The outer edge of a nest box floor needs a support along the inside of the box's front wall. The floor is 9 mm plywood with its underside 18 mm above the wall's lower edge, and 3 x 20 mm screws come down through it at 180 mm either side of the middle, 9 mm from the wall. The wall's bottom rail has pilot holes at -280, 0 and 280 mm, 9 mm above its lower edge, for 3.5 x 30 mm screws that may enter it by 12 mm. The end walls are 712 mm apart. If both hens press against the front wall, nearly all of the 80 N in the nests comes here. Bedding and droppings keep it damp; 3,000 a year.

A square spruce strip, 18 x 18 mm, fits every number. Set level with the wall's lower edge, its top is at 18 mm, where the floor lies. A 30 mm screw through it enters the rail by just 12 mm.

It is 710 mm long, 1 mm short of each end wall, so it supports the floor over its whole width and still goes in easily.

Three countersunk holes take the wall screws. With the full 80 N they carry 27 N each in shear. Two 2 mm pilot holes in the top, 12 mm deep, take the floor's screws. Both sets run through the middle of the strip and would meet if they shared a place. The nearest are 100 mm apart.

Planed strip, sawn, drilled in a jig and stained, is all that it needs.

CAD program (OpenSCAD, mm):

```openscad
// Nest cleat. Y runs up from the wall's lower edge; the +Z face lies against the wall.

$fn = 96;

FRAME = 28;
THICK = 16;
CLEAT = 18;
PLY = 9;
PLAY = 1;
LENGTH = 800;
OPENING = LENGTH - 2 * FRAME;
NEST_W = OPENING - 2 * THICK;
CLEAT_SCREWS = [-280, 0, 280];
NEST_FLOOR_SCREWS = [-180, 180];
BIG = 3.5;
PILOT = 2;
CLEAR = 3.8;
SMALL_SCREW = 20;
EPS = 0.01;

module countersunk_hole() {
    translate([0, 0, -EPS]) {
        cylinder(h = CLEAT + 2 * EPS, d = CLEAR);
        cylinder(h = BIG + EPS, r1 = BIG + EPS, r2 = 0);
    }
}

module cleat() {
    difference() {
        translate([-(NEST_W - 2 * PLAY) / 2, 0, -CLEAT / 2])
            cube([NEST_W - 2 * PLAY, CLEAT, CLEAT]);

        for (x = CLEAT_SCREWS)
            translate([x, CLEAT / 2, -CLEAT / 2])
                countersunk_hole();

        // Pilot holes, a little deeper than the screw reaches.
        for (x = NEST_FLOOR_SCREWS)
            translate([x, CLEAT + EPS, 0])
                rotate([90, 0, 0])
                    cylinder(h = SMALL_SCREW - PLY + PLAY + EPS, d = PILOT);
    }
}

cleat();
```
